The middle tube of a three-part telescopic boom is moved by two hydraulic cylinders lying inside it. You design the piece at the tube's rear end that ties both cylinders to it.

Datum is the tube's axis. The tube is 100 wide and 180 high outside, with a 5 mm wall. It slides in a tube that is 110 × 210 inside. The cylinders' barrels are 60 across, with their axes 32 above and 32 below the datum. They are pushed in from behind. Each has a flange 100 × 64 × 15 that stays outside, with four M8 screws at 82 × 36 about its own axis.

One cylinder can pull its flange backward, off your piece, with 23.5 kN. There is grease and some damp inside. Twelve a year.

The pull must pass from four screws into the tube's walls, and the screws sit close to those walls. A thick plate welded across the tube's end does this with little bending. I choose 20 mm S355.

The plate is 104 × 184, so it stands 2 proud of the tube all round as a ledge for the weld. It still clears the outer tube by 3 at the sides.

Two round holes for barrels of 60 at a spacing of 64 would leave a bridge of only 3. One slot, 61 wide and 125 high, takes both barrels.

The eight screw holes are tapped M8 through the plate, because no one can reach nuts inside the tube. Each screw carries 23.5 / 4 = 5.9 kN. Beside the slot 6.5 of metal remains to each thread. The outline is laser cut and the holes are drilled in a jig.

CAD program (build123d, mm):

```python
"""Tail plate."""

from build123d import *

heavy = 20
middle_size = (100, 180)
tele_z = 32
tele_d = 60
tele_bolts = (82, 36)
CUT = Mode.SUBTRACT


def corners(w, h):
    return [(x * w / 2, y * h / 2) for x in (-1, 1) for y in (-1, 1)]


def holes(d, places, depth=None):
    with Locations(*places):
        Hole(d / 2, depth)


tail_bolts = [(y, z + way * tele_z) for way in (-1, 1) for y, z in corners(*tele_bolts)]

with BuildPart() as part:
    with BuildSketch():
        RectangleRounded(middle_size[0] + 4, middle_size[1] + 4, 10)
        SlotCenterToCenter(2 * tele_z, tele_d + 1, rotation=90, mode=CUT)
    extrude(amount=heavy)
    holes(8, tail_bolts)

result = part.part
```
